- Job: the point where a rope-borne camera dolly hangs on its safety tether. A carabiner is clipped round this part.
- It sits on an M8 through bolt between two side plates whose inner faces are 60 mm apart, and keeps them at that distance when the bolt is tightened.
- The carabiner is an aluminium one with an 8 mm bar. The inside of its narrow bow has a radius of 6.1 mm, so anything over 12.2 mm across will not seat in it.
- Load: if the main rope fails, 1.18 kN at mid length, ten times the weight of a 12 kg dolly.
- In normal running the carabiner rocks and rubs on it all day.
- Outdoors, in showers.
- 20 a year.

The carabiner decides the diameter. At 12 mm the sleeve nearly fills the 6.1 mm bow, so the link bears along its bend and not on one line.

Taken as a beam on its two ends, without help from the bolt, the sleeve sees 1,180 x 60 / 4 = 17,700 N mm. With an 8.2 mm bore its section modulus is 133 mm³, so the stress is 133 MPa, a little over half the yield of 303 stainless.

I choose stainless because the link rubs here constantly in the wet, and an anodised skin would wear through. Bright bar comes at 12 mm, so the outside needs no turning. The piece is faced to 60 mm and drilled from both ends, which keeps the long hole from wandering. The 8.2 mm bore slips over the bolt, and 0.3 mm chamfers take off the edges.

CAD program (CadQuery, mm):

```python
"""Tether sleeve."""

import cadquery as cq

LEAD_IN = 0.3
GAP = 60
SPACER_D, SPACER_BORE = 12, 8.2

length = GAP
bore = SPACER_BORE
outside = SPACER_D

result = (
    cq.Workplane("XY")
    .circle(outside / 2)
    .circle(bore / 2)
    .extrude(length)
    .faces("<Z or >Z")
    .edges()
    .chamfer(LEAD_IN)
)
```
